This is the upright core of a forklift's fork. Two cheek plates, each 12 mm thick and 50 mm deep, are welded to its sides over the full height, with their inner faces 60 mm apart. The load leans against the front, and the carriage leaves no room behind the cheeks.

Measure up from the foot. A bar for the folding blade is welded under it at 0, and a cap closes the top at 522.5 mm. A steel block will be slipped into the foot and welded. Through it, 0.7 mm ahead of the middle of the side faces and 28.5 mm up, two M8 bolts pull the cheeks inward, one from each side. The cheeks hang on a bar 488.5 mm up and lean back on a rail between 16.5 and 56.5 mm up.

One fork carries 3,190 N at 430 mm from its front face, and must survive three times that. Weight counts, as it hangs ahead of the front axle.

The load bends the shank most near the foot, with 3,190 N × 455 mm = 1.45 kN m, and 4.35 kN m at proof load. Above the rail the moment falls off toward the bar, but one section sized for the foot is simplest, so this is a sawn length of rectangular tube: 60 × 50 mm with a 5 mm wall, 522.5 mm long. It fills the space between the cheeks and matches their depth.

By itself the tube has a section modulus of about 13,400 mm³ and would see 325 MPa at proof load, just inside S355. With the two cheeks welded on, that drops to about 186 MPa. Solid bar would add weight where the truck has to balance it.

One 9 mm hole through both side walls, 28.5 mm above the foot, clears the M8 bolts. It lies close to the middle of the depth, where bending stress is low.

The model, in CadQuery:

```python
"""Fork shank."""

import cadquery as cq

CLEAR = {4: 4.5, 5: 5.5, 6: 6.6, 8: 9, 10: 11, 12: 13.5, 16: 17.5}
POST_Y0 = -260
FACE_T = 6
LUG_Y0 = POST_Y0 + FACE_T
SHANK_W = 60
SHANK_D = 50
SHANK_WALL = 5
FORK_GAP = 0.3
FORK_BACK = LUG_Y0 - FORK_GAP
FORK_FACE = FORK_BACK - SHANK_D
HEAD_Z1 = 596
HEEL = cq.Vector(-378, 56)
HEEL_SCREW = cq.Vector(-280, 102)
BLADE_T = 35
BLADE_TOP = HEEL.y + BLADE_T / 2


def tube(w, h, wall, length):
    outer = (
        cq.Workplane("XY")
        .box(w, h, length, centered=(True, True, False))
        .edges("|Z")
        .fillet(1.5 * wall)
    )
    inner = (
        cq.Workplane("XY")
        .box(w - 2 * wall, h - 2 * wall, length, centered=(True, True, False))
        .edges("|Z")
        .fillet(0.5 * wall)
    )
    return outer.cut(inner)


y, z = HEEL_SCREW.x - FORK_FACE - SHANK_D / 2, HEEL_SCREW.y - BLADE_TOP
screw_hole = (
    cq.Workplane("YZ")
    .center(y, z)
    .circle(CLEAR[8] / 2)
    .extrude(SHANK_W, both=True)
)

result = tube(SHANK_W, SHANK_D, SHANK_WALL, HEAD_Z1 - BLADE_TOP).cut(screw_hole)
```
